We need a piston for the 80 mm bore, double-acting cylinders that lift a subsea arm, 24 a year. It moves 218 mm between two stops that are 261 mm apart, in a honed steel barrel, and screws onto a 45 mm rod that ends in a shoulder and an M24 × 2 stud, 28 mm long, threaded over its outer 24 mm. Oil at up to 21 MPa acts on either side, which makes 106 kN pushing the rod out and 72 kN pulling it in. It has to hold a load without leaking across, and a workshop must be able to take it off the rod.

The stops and the stroke leave 261 − 218 = 43 mm of length.

Turned phosphor bronze can run straight on the honed barrel, so no separate guide rings are needed. At 79.9 mm it has 0.1 mm of play. A single seal groove, 5.5 mm deep and 4.2 mm wide, lies in the middle, with about 19 mm of bronze on each side to guide the piston.

The M24 thread is blind. Oil therefore has no way along it from one side to the other, and the joint needs no seal of its own. Pushing, the load goes through the rod's shoulder. Pulling, oil can get in under the unsealed shoulder and press on the piston over the whole bore, so the thread must take 106 kN, though the rod pulls with only 72 kN. The bronze would strip at the crests of the stud, where its thread fills 7/8 of the 24 mm: 106,000 / (π × 24 × 24 × 0.875) = 67 MPa. Even cast phosphor bronze, which yields in shear at about 85 MPa, bears that.

Two 6 mm holes in the back face take a pin spanner. They are only 5 mm deep and stay clear of the seal groove. The stud goes in with medium-strength thread locker, because the load reverses and a piston that unscrewed would drop the arm; warming the joint helps the spanner to free it.

The model, in build123d:

```python
"""Cylinder piston."""

import math
from functools import cache
from types import SimpleNamespace
from typing import NamedTuple
from build123d import *

T51 = 50.8
LEAD_IN = 0.5
SEAL_CONE = 20
FLANGE_D = 480
STUD = (24, 2, 28)  # diameter, pitch, length: on the end of the rod, where the piston screws on
G38, G14, G18 = (16.66, 1.337, 11), (13.16, 1.337, 10), (9.73, 0.907, 7)


class Ram(NamedTuple):
    """A flanged hydraulic cylinder, with no weld on its honed barrel: z from the anchor pin toward the rod eye."""
    bore: float
    tube: float
    rod: float
    closed: float  # pin to pin
    stroke: float
    block: float  # over the corners of cap and flanges
    flats: tuple  # from the axis: front and back, sides
    pad: tuple  # the head is larger, for the port pad on its front: over the corners, from the axis
    cap: tuple
    head: tuple
    spigot: float  # of cap and head, in the barrel; the piston stops on them
    flange: tuple  # thickness, pitch of its thread on the barrel
    screws: tuple  # of each flange: diameter, depth of thread, radius, angles in a quarter
    recess: tuple  # in the cap: diameter, z
    oil_way: tuple  # in the head: diameter, z
    ports: tuple  # z in cap and head
    port: tuple
    seal: tuple  # groove depth, width
    rod_seal: tuple  # outside, width
    wiper: tuple
    thread: tuple  # diameter, pitch, z
    gland: tuple  # diameter, z
    stud: tuple  # diameter, pitch, length
    pin: float
    bush: tuple  # diameter, length
    eye: tuple  # radius, width, neck

    @property
    def floor(self):
        return self.cap[1] + self.spigot

    @property
    def piston(self):
        return self.head[0] - self.spigot - self.floor - self.stroke


MAIN = Ram(bore=80, tube=95, rod=45, closed=642, stroke=218, block=145, flats=(60, 56), pad=(157, 72), cap=(50, 158), head=(447, 525), spigot=14, flange=(32, 2),
           screws=(10, 21, 59, (31, 53)), recess=(60, 110), oil_way=(60, 486), ports=(135, 475), port=G38, seal=(5.5, 4.2), rod_seal=(55, 8), wiper=(55, 7),
           thread=(90, 2, 500), gland=(105, 572), stud=STUD, pin=40, bush=(48, 19), eye=(42.5, T51, 66))
COARSE = {3: 0.5, 4: 0.7, 5: 0.8, 6: 1, 8: 1.25, 10: 1.5, 12: 1.75, 16: 2}
TAP_DRILL = {3: 2.5, 4: 3.3, 5: 4.2, 6: 5, 8: 6.8, 10: 8.5, 12: 10.2, 16: 14}
FINE_DRILL = {(12, 1.25): 10.8, (12, 1.5): 10.5, (24, 2): 22, G18[:2]: 8.8, G14[:2]: 11.8, G38[:2]: 15.5}
POINT = math.tan(math.radians(20))  # height of a 140 degree drill point to its radius
UP = (0, 0, 1)
DOWN = (0, 0, -1)
AHEAD = (1, 0, 0)
LEFT = (0, 1, 0)


def at(point, z=UP, x=None):
    """A place whose z axis points along z."""
    return Location(Plane(origin=point, z_dir=z, x_dir=x or (LEFT if abs(z[0]) > 0.99 else AHEAD if abs(z[0]) < 1e-9 else UP)))


def polar(radius, angle, z=0):
    return (radius * math.cos(math.radians(angle)), radius * math.sin(math.radians(angle)), z)


def circle_of(pattern, z, centre=(0, 0)):
    """Points of a bolt circle (diameter, count, first angle)."""
    diameter, count, first = (*pattern, 0)[:3]
    return [tuple(Vector(polar(diameter / 2, first + 360 * k / count, z)) + Vector(centre)) for k in range(count)]


class Bore(NamedTuple):
    """A hole: its mouth, the way out of it, and its full diameter and depth."""
    at: tuple
    out: tuple
    d: float
    depth: float
    kind: str = "drill"  # drill, flat (flat-bottomed), tap or fit (H7)
    through: bool = False
    pitch: float = 0
    counterbore: tuple = ()
    countersink: float = 0

    @property
    def core(self):
        """Diameter and depth of the drill that goes first."""
        if self.kind == "tap":
            return FINE_DRILL.get((self.d, self.pitch)) or TAP_DRILL[self.d], self.depth + 2 * self.pitch * (not self.through)
        if self.kind == "fit" and self.d <= 20:
            return self.d - (0.2 if self.d < 13 else 0.5), self.depth + (not self.through)
        return self.d, self.depth

    @property
    def seat(self):
        """Where the screw or fitting bears."""
        return at(self.at, self.out) * Pos(0, 0, -self.counterbore[1] if self.counterbore else 0)

    def cutter(self):
        r, (core, deep) = self.d / 2, self.core
        if self.counterbore:
            mouth = [(self.counterbore[0] / 2, 0), (self.counterbore[0] / 2, -self.counterbore[1]), (r, -self.counterbore[1])]
        else:
            mouth = [(self.countersink / 2, 0), (r, r - self.countersink / 2)] if self.countersink else [(r, 0)]
        end = [(r, -self.depth)] + ([(core / 2, -self.depth), (core / 2, -deep)] if deep > self.depth else [])
        flat = self.through or self.kind == "flat" or self.d > 20 and self.kind == "fit"
        points = [(0, 0), *mouth, *end, (0, -deep - (0 if flat else core / 2 * POINT))]
        return at(self.at, self.out) * Solid.revolve(Face(Wire.make_polygon([(x, 0, z) for x, z in points])), 360, Axis.Z)


def drilled(d, depth, points, out=UP, through=False, kind="drill"):
    return [Bore(p, out, d, depth, kind, through) for p in points]


def tapped(size, depth, points, out=UP, through=False):
    d, pitch = size[:2] if isinstance(size, tuple) else (size, COARSE[size])
    return [Bore(p, out, d, depth, "tap", through, pitch) for p in points]


def stud_hole(stud, point, out=UP):
    return tapped(stud, stud[2] + 1.7 * stud[1], [point], out)


class Round(NamedTuple):
    """A turned shape about z. outside and inside: (diameter, up to z) from start; grooves: (diameter, from, to);
    threads: (diameter, pitch, from, to). Every outer corner has a lead-in chamfer, or where it enters a seal one of the cones: (diameter, z, depth).
    sharp: (diameter, z) of the corners that a seal lies across, which are only deburred."""
    start: float
    outside: list
    inside: list = ()
    grooves: list = ()
    threads: list = ()
    chamfer: float = LEAD_IN
    cones: list = ()
    sharp: list = ()

    def is_outside(self, d, z):
        """Whether that diameter lies nearer the outer face than the bore."""
        outer, inner = (next((size for size, to in steps if z < to), 0) for steps in (self.outside, self.inside))
        return not inner or abs(outer - d) < abs(d - inner)

    def section(self):
        """Half the section without its grooves, as (radius, z), up the outside and back down the bore."""
        def wall(steps):
            return [p for (d, to), z in zip(steps, [self.start] + [s[1] for s in steps]) for p in ((d / 2, z), (d / 2, to))]
        corners, points = wall(self.outside) + wall(self.inside or [(0, self.outside[-1][1])])[::-1], []
        for a, b, c in zip(corners[-1:] + corners, corners, corners[1:] + corners[:1]):
            if not b[0] or (2 * b[0], b[1]) in self.sharp or (b[0] - a[0]) * (c[1] - b[1]) <= (b[1] - a[1]) * (c[0] - b[0]):
                points.append(b)
                continue
            size = next((0.7 * t[1] for t in self.threads if t[0] == 2 * b[0] and self.is_outside(t[0], t[2])), self.chamfer)
            size = min(size, 0.4 * math.dist(a, b), 0.4 * math.dist(b, c))
            across, along = next(((depth, depth / math.tan(math.radians(SEAL_CONE))) for d, z, depth in self.cones if (d / 2, z) == b), (size, size))
            points += [tuple(v + (w - v) * (along if n[0] == b[0] else across) / math.dist(b, n) for v, w in zip(b, n)) for n in (a, c)]
        return [p for p, q in zip(points, points[1:] + points[:1]) if math.dist(p, q) > 1e-6]

    def sketch(self):
        with BuildSketch(Plane.XZ) as shape:
            Polygon(*self.section(), align=None)
            for d, z0, z1 in self.grooves:
                outer = self.is_outside(d, (z0 + z1) / 2)
                with Locations((d / 2, z0)):
                    Rectangle(FLANGE_D if outer else d / 2, z1 - z0, align=(Align.MIN if outer else Align.MAX, Align.MIN), mode=Mode.SUBTRACT)
        return shape.sketch


def turn(part, *sizes, **more):
    """Revolves a turned shape, and keeps its sizes for the lathe."""
    part.round = Round(*sizes, **more)
    revolve(part.round.sketch(), Axis.Z)


def drill(part, holes):
    """Cuts the holes, and keeps them and the shape before them for the machines."""
    part.undrilled, part.holes = part.part, holes
    for hole in holes:
        add(hole.cutter(), mode=Mode.SUBTRACT)


class Features(SimpleNamespace):
    def __deepcopy__(self, memo):
        return self


def done(part):
    shape = part.part
    shape.features = Features(round=getattr(part, "round", None), holes=getattr(part, "holes", []), undrilled=getattr(part, "undrilled", shape))
    return shape


def piston_groove(c, middle):
    return (c.bore - 2 * c.seal[0], middle - c.seal[1] / 2, middle + c.seal[1] / 2)


def spanner_holes(diameter, z, out):
    return drilled(6 if diameter > 40 else 4, 5, circle_of((0.65 * diameter, 2), z), out)


@cache
def cylinder_piston(c):
    with BuildPart() as part:
        turn(part, 0, [(c.bore - 0.1, c.piston)], (), [piston_groove(c, c.piston / 2)], chamfer=1)
        drill(part, stud_hole(c.stud, (0, 0, c.piston)) + spanner_holes(c.bore, 0, DOWN))
    return done(part)


result = cylinder_piston(MAIN)
```
